A hob's strongest burner, 3.8 kW of natural gas at 20 mbar, is fed from its tap by this tube. Measure from the centre of the tap's port face, with x to the right, y to the rear and z up.

- Tap port: at the datum, opening to the rear.
- Burner port: face centre at x = -165.5, y = 70.5, z = -5 mm, opening to the right.
- Both ports: M12 x 1, for a 7 mm tube with an olive and nut; the tube may enter 16 mm.
- Each nut is 14 mm long with 7 mm inside the port, and must draw back clear of its thread along the tube.
- Fitting: the tube goes into the fixed tap first; the burner's cup, still loose, is then slid onto it from the left and screwed down.
- Room: from 28 mm below the datum to 11 mm above it.
- Tight at 150 mbar, in a warm case.
- Quantity: 60,000 a year.

With 7 mm outside diameter given, a 1 mm wall leaves a 5 mm bore. The burner's 0.10 l/s then flows at about 5 m/s, whose dynamic pressure is some 9 Pa. Friction over the tube's 235 mm takes about twice that, and the bends and ends at most as much again: some 35 Pa out of 2,000, so the tube costs under 1% of the heat.

Aluminium 3003-H14 bends easily and lets an olive bite. The tube is simply cut and bent.

The two ports face different ways and differ by 5 mm in height. Two bends, of about 57° and 33°, join them, and the slanted piece between takes up the height. Both have a 24 mm radius, so one former makes them. The straight end at the tap stands 15 mm out of the port: 7 mm for the fitted nut and 8 mm for drawing it back. At the burner the straight is far longer. Each end stops 0.2 mm short of the port's floor, so the olive, not the tube's end, takes the nut's force.

The model, in CadQuery:

```python
"""Wok feed tube, placed as in the hob: the centre of the tap's port face lies at (55, -171.5, 34)."""

import math
import cadquery as cq

WOK_RING = 31
BURNER_X, WOK_Y = 151, -101
KNOB_X, KNOB_Y = 55, -201.5
OUTLET_Z = 34
OUTLET_Y = 30
TUBE_D = 7
TUBE_WALL = 1
TUBE_BEND = 24
FEED_Z = 29
UNION_SOCKET = 16

bowl = WOK_RING - 7.5
cup_face = bowl + UNION_SOCKET + 1


def tube_path():
    """From the tap to its cup; it sinks between its two bends."""
    turn = KNOB_Y + OUTLET_Y + 28
    inset = UNION_SOCKET - 0.2
    return [
        cq.Vector(KNOB_X, KNOB_Y + OUTLET_Y - inset, OUTLET_Z),
        cq.Vector(KNOB_X, turn, OUTLET_Z),
        cq.Vector(-10, WOK_Y, FEED_Z),
        cq.Vector(-BURNER_X + cup_face - inset, WOK_Y, FEED_Z),
    ]


def rounded_path(points, radius):
    """A wire through the points, with an arc at each inner corner."""
    edges = []
    start = points[0]
    for before, corner, after in zip(points, points[1:], points[2:]):
        back = (before - corner).normalized()
        ahead = (after - corner).normalized()
        half = back.getAngle(ahead) / 2
        setback = radius / math.tan(half)
        arc_start = corner + back * setback
        arc_end = corner + ahead * setback
        arc_middle = corner + (back + ahead).normalized() * (radius / math.sin(half) - radius)
        edges.append(cq.Edge.makeLine(start, arc_start))
        edges.append(cq.Edge.makeThreePointArc(arc_start, arc_middle, arc_end))
        start = arc_end
    edges.append(cq.Edge.makeLine(start, points[-1]))
    return cq.Wire.assembleEdges(edges)


path = tube_path()
d = TUBE_D
wall = TUBE_WALL
radius = TUBE_BEND

result = (
    cq.Workplane(cq.Plane(origin=path[0], normal=path[1] - path[0]))
    .circle(d / 2)
    .circle(d / 2 - wall)
    .sweep(rounded_path(path, radius))
)
```
